Two ground shafts guide a carriage in a bench instrument, and this part holds them at either end: 1,200 a year. Take the origin on the chassis floor, midway between the shafts, at the face toward the carriage. The shafts are 10 mm f7, at ±30 mm across and 29 mm up, with M4 threads in their ends; each end stands 8 mm behind that face. A shaft presses down with up to 38 N or lifts with 15 N. At the end of travel a rubber ring, 14 mm across, is pushed against the face round a shaft with up to 40 N. The floor is 1.9 mm steel with 4.5 mm holes at ±14 mm, 6 mm behind the face. Free room: 50 mm up and 17 mm back, screw heads included. The shafts must come out parallel.

Parallel shafts need equal spacing and height at both ends, so both seats are milled in one piece of 6061 and in one set-up with the outline.

Each seat is a 10 mm bore, 8 mm deep. The remaining 4 mm of the 12 mm thickness is a shoulder with a 4.5 mm hole. An M4 screw through it pulls the shaft home, so there is no clamp slit and no grub screw to mark the shaft. With its head the whole stays inside the 17 mm.

At 76 mm wide, the face backs the full 14 mm ring round either shaft. Between the shafts a saddle, 40 mm wide, takes out metal down to 20 mm above the floor. That still covers the two M4 threads in the foot, whose drill points end 13 mm up.

The part is symmetrical, so the same piece turned round serves the other end.

CAD program (build123d, mm):

```python
"""Shaft support. Holds both shafts, which run along y, against a shoulder."""

import math
from build123d import *

DOWN = (0, 0, -1)
LEFT = (0, -1, 0)
BOTH = (-1, 1)
PITCH = {2.5: 0.45, 3: 0.5, 3.5: 0.6, 4: 0.7}  # ISO metric coarse
CLEAR = {2.5: 2.9, 3: 3.4, 4: 4.5}
LEAD_IN, DRILL_POINT, TAP_RUNOUT = 0.3, 118, 3  # chamfer; degrees; pitches drilled past a thread
THREAD_L = {2.5: 7, 3: 7, 4: 10}  # blind threads in aluminium
FLOOR_Z = 9
GUIDE_D = 10
SHAFT_X = (-72, -12)
SHAFT_Z = 38
SHAFT_SEAT = 8
SUPPORT_X, SUPPORT_L, SUPPORT_T, SUPPORT_H, SUPPORT_SADDLE = sum(SHAFT_X) / 2, 76, 12, 38, (40, 20)
SUPPORT_BORES = [(x - SUPPORT_X, 0, SHAFT_Z - FLOOR_Z) for x in SHAFT_X]
SUPPORT_TAPS = [(s * 14, SUPPORT_T / 2, 0) for s in BOTH]


def facing(point, way, across=None):
    """The place at point whose z axis looks along way."""
    return Plane(origin=point, x_dir=across, z_dir=way).location


def across_y(y):
    """Sketch plane at y, with x and z as its axes; it looks to the left."""
    return Plane.XZ.offset(-y)


def span(size, middle=0):
    return middle - size / 2, middle + size / 2


def patch(u, v, radius=0, mode=Mode.ADD):
    """A rectangle in the open sketch, by its limits."""
    with Locations((sum(u) / 2, sum(v) / 2)):
        if radius:
            RectangleRounded(abs(u[1] - u[0]), abs(v[1] - v[0]), radius, mode=mode)
        else:
            Rectangle(abs(u[1] - u[0]), abs(v[1] - v[0]), mode=mode)


def turned(*outline):
    """A body of revolution about z, from (r, z) corners."""
    with BuildPart() as body:
        with BuildSketch(Plane.XZ):
            Polygon(*outline, align=None)
        revolve(axis=Axis.Z)
    return body.part


def plain(d, depth, lead=LEAD_IN):
    """A drilled or bored hole with its lead-in."""
    return turned((0, 0), (d / 2 + lead, 0), *([(d / 2, -lead)] if lead else []), (d / 2, -depth), (0, -depth))


def tapped(d, depth=None):
    """A blind thread, with the tap drill's run-out and point."""
    depth = depth or THREAD_L[d]
    core, floor = round(d - PITCH[d], 2) / 2, depth + TAP_RUNOUT * PITCH[d]
    point = core / math.tan(math.radians(DRILL_POINT / 2))
    return turned((0, 0), (d / 2 + LEAD_IN, 0), (d / 2, -LEAD_IN), (d / 2, -depth), (core, -depth), (core, -floor), (0, -floor - point))


def holes(tool, spots, way):
    """Sinks tool at each spot of a face that looks along way."""
    with Locations(*[facing(spot, way) for spot in spots]):
        add(tool, mode=Mode.SUBTRACT)


with BuildPart() as support:
    with BuildSketch(across_y(0)) as outline:
        patch(span(SUPPORT_L), (0, SUPPORT_H))
        patch(span(SUPPORT_SADDLE[0]), (SUPPORT_SADDLE[1], 2 * SUPPORT_H), 5, Mode.SUBTRACT)
        fillet(outline.vertices().group_by(Axis.Y)[-1], 2)
    extrude(amount=-SUPPORT_T)
    holes(plain(GUIDE_D, SHAFT_SEAT), SUPPORT_BORES, LEFT)
    holes(plain(CLEAR[4], SUPPORT_T, 0), SUPPORT_BORES, LEFT)
    holes(tapped(4), SUPPORT_TAPS, DOWN)

result = support.part
```
